- Pushes a plate that has teeth in two directions. Two of these sit on one shaft and must act in phase, within 0.05 mm.
- Datum: the shaft's axis, at the gear's inner face.
- Shaft: 12.005 mm, with a 4 mm wide key standing 1.5 mm out. A 14 mm shoulder lies at the datum, and a 14 mm spacer 20 mm outward.
- Plate: rack of module 2, 20°, pitch plane 19 mm from the axis, grooves widened by 0.1 mm. Total backlash: 0.2 mm.
- Load: 105 N at the pitch plane, possibly on only two of the plate's teeth, each 3 mm wide there.
- The plate also slides along the axis, leaves the gear altogether and comes back.
- Room: 4 mm free inward, 0.8 mm outward.
- Grease may be missing. Six a year.

Module 2 and a 19 mm pitch radius make 19 teeth. The gear fills the 20 mm between shoulder and spacer, which hold it in place, so it needs no hub or screw.

The hard part is the plate's return. Both ends of every flank are relieved by 0.5 mm at 30°, which steers the plate's teeth into the gaps and leaves 18.3 mm of full flank. The teeth are thinned by 0.1 mm for their half of the backlash.

303 resists rust when the grease is gone, and it hobs well. With only 6 mm of face carrying, the tooth stress is 105 / (6 × 2 × 0.314) = 28 MPa.

The blank is turned and the keyway broached. Then both gears of a shaft are hobbed together on one keyed arbor, which puts their teeth in line. The keyway is centred on a tooth, but if it is 0.025 mm off, measured at the pitch circle, a gear turned over is 0.05 mm out of phase with its mate. So the two are marked on the arbor and go on the shaft as a pair, with their marks facing the same way as there. The lead-ins are milled last.

The part in build123d (millimetres):

```python
"""Side gear."""

from math import acos, cos, pi, radians, sin, tan
from build123d import *

BREAK = 0.5
MODULE, PRESSURE = 2, 20
THINNING = 0.05  # of every tooth, in modules: 0.2 of backlash at the plate
Y_TEETH = 19
GEAR_W = 20
GEAR_CHAMFER = 0.8
TOOTH_LEAD, TOOTH_LEAD_ANGLE = 0.5, 30  # off both ends of each flank: it steers the plate's teeth into the gaps as they slide in
SHAFT_D = 12
GEAR_BORE = 12.02
KEY_W = 4
KEY_WAY = 1.8
UP = (Align.CENTER, Align.CENTER, Align.MIN)


def polar(radius, angle):
    return radius * cos(angle), radius * sin(angle)


def gap_flank(module, teeth, wider=0):
    """Points up one flank of an involute gear's gap on +X: the root, then the involute to past the tip. wider moves flank and root into the metal."""
    pitch_r, pressure = module * teeth / 2, radians(PRESSURE)
    base_r, root_r, past_r = pitch_r * cos(pressure), pitch_r - 1.25 * module - wider, pitch_r + 1.1 * module
    start_r = max(base_r, root_r + 0.2 * module)

    def half_gap(r):
        roll = acos(base_r / r)
        return (pi / 2 + THINNING) / teeth - (tan(pressure) - pressure) + tan(roll) - roll + wider / base_r

    radii = [start_r + (past_r - start_r) * (k / 6) ** 1.5 for k in range(7)]
    return [polar(root_r, half_gap(start_r)), *(polar(r, half_gap(r)) for r in radii)]


def tooth_gap(module, teeth, wider=0):
    root, *involute = gap_flank(module, teeth, wider)
    with BuildSketch(mode=Mode.PRIVATE) as gap:
        with BuildLine():
            Line(root, involute[0])
            Spline(involute)
            mirror(about=Plane.XZ)
            for x, y in (root, involute[-1]):
                ThreePointArc((x, -y), (Vector(x, y).length, 0), (x, y))
        make_face()
    return gap.sketch


def tip_diameter(module, teeth):
    return module * (teeth + 2)


module = MODULE
teeth = Y_TEETH
width = GEAR_W
bore = GEAR_BORE
edge = GEAR_CHAMFER
hub_d = 0
hub_l = 0
lead = TOOTH_LEAD

with BuildPart() as gap:
    if lead:
        ramp = lead / tan(radians(TOOTH_LEAD_ANGLE))
        loft([Pos(0, 0, z) * tooth_gap(module, teeth, wider) for z, wider in ((0, lead), (ramp, 0), (width - ramp, 0), (width, lead))], ruled=True)
    else:
        extrude(tooth_gap(module, teeth), amount=width, dir=(0, 0, 1))
with BuildPart() as gear:
    Cylinder(tip_diameter(module, teeth) / 2, width, align=UP)
    chamfer(gear.edges().filter_by(GeomType.CIRCLE), edge)
    if hub_l:
        Cylinder(hub_d / 2, width + hub_l, align=UP)
        chamfer(gear.edges().group_by(Axis.Z)[-1], BREAK)
    Hole(bore / 2)
    chamfer(gear.edges().filter_by(GeomType.CIRCLE).group_by(SortBy.RADIUS)[0], BREAK)
    with PolarLocations(0, teeth, start_angle=180):
        add(gap.part, mode=Mode.SUBTRACT)
    Box(SHAFT_D / 2 + KEY_WAY, KEY_W, width + hub_l, align=(Align.MIN, Align.CENTER, Align.MIN), mode=Mode.SUBTRACT)

result = gear.part
```
